Sugar from four dosers falls through a shelf and has to be gathered into one tube, 8 mm outside. About the funnel's axis, the shelf has four 15 mm holes centred at 58 mm radius, and beside them hang four motors whose flat inner sides stand 69 mm from the axis. Between the shelf's underside and the ceiling below are 177 mm, in which the tube and its hose must also turn away. Each candy takes 35 g of dry sugar, the funnel is taken out for washing, and 300 are needed a year.

The mouth has little choice. Its inside must pass the outer edge of the drop holes, 58 + 7.5 = 65.5 mm from the axis, and its outside must stay within the motors at 69 mm. With a 1.2 mm wall, an outer diameter of 135 mm leaves 0.8 mm inside and about 1.4 mm outside.

From a 12 mm straight rim the wall runs down at 48° to the horizontal, steeper than the 35° or so at which dry sugar rests, to a small flat floor with an 8 mm hole for the tube. At 75 mm high it leaves about 100 mm below for tube and hose.

Stainless 304 suits food and washing. Spinning forms the round shell without a seam from one simple mandrel, which fits 300 a year. The inside corners have radii of 4 and 6 mm, so a cloth reaches them, and the surface is polished.

The model, in FreeCAD:

```python
"""Funnel."""

import math
import FreeCAD as App
import Part
from FreeCAD import Vector

THIN = 1.21
FEED_D = 8
FUNNEL_D = 135
FUNNEL_H = 75
FUNNEL_FLOOR = 22
Z = Vector(0, 0, 1)


def left(way):
    return Vector(-way.z, 0, way.x)


def bent_line(corners, radii, shift=0):
    """The edges of a line with rounded corners, shifted to its left."""
    points = [Vector(x, 0, z) for x, z in corners]
    ways = [(b - a).normalize() for a, b in zip(points, points[1:])]
    edges, last = [], points[0] + left(ways[0]) * shift
    for corner, r, before, after in zip(points[1:], radii, ways, ways[1:]):
        half = before.getAngle(after) / 2
        reach = r * math.tan(half)
        start = corner - before * reach + left(before) * shift
        end = corner + after * reach + left(after) * shift
        inward = (after - before).normalize()
        along = (before + after).normalize()
        middle = corner + inward * (r / math.cos(half) - r) + left(along) * shift
        edges += [Part.LineSegment(last, start).toShape(), Part.Arc(start, middle, end).toShape()]
        last = end
    return edges + [Part.LineSegment(last, points[-1] + left(ways[-1]) * shift).toShape()]


def strip(corners, t, radii):
    """The section of bent sheet: the metal lies left of the line."""
    near, far = bent_line(corners, radii), bent_line(corners, radii, t)
    first = Part.makeLine(far[0].Vertexes[0].Point, near[0].Vertexes[0].Point)
    last = Part.makeLine(near[-1].Vertexes[-1].Point, far[-1].Vertexes[-1].Point)
    return Part.Face(Part.Wire([*near, last, *far[::-1], first]))


FUNNEL_LINE = [(FEED_D / 2, 0), (FUNNEL_FLOOR / 2 - 2, 0), (FUNNEL_D / 2 - THIN, FUNNEL_H - 12), (FUNNEL_D / 2 - THIN, FUNNEL_H)], [4, 6]


def spun(line):
    corners, radii = line
    body = strip(corners[::-1], THIN, radii[::-1]).revolve(Vector(0, 0, 0), Z, 360)
    return Part.makeSolid(body.Shells[0])


result = spun(FUNNEL_LINE)
Part.show(result)
```
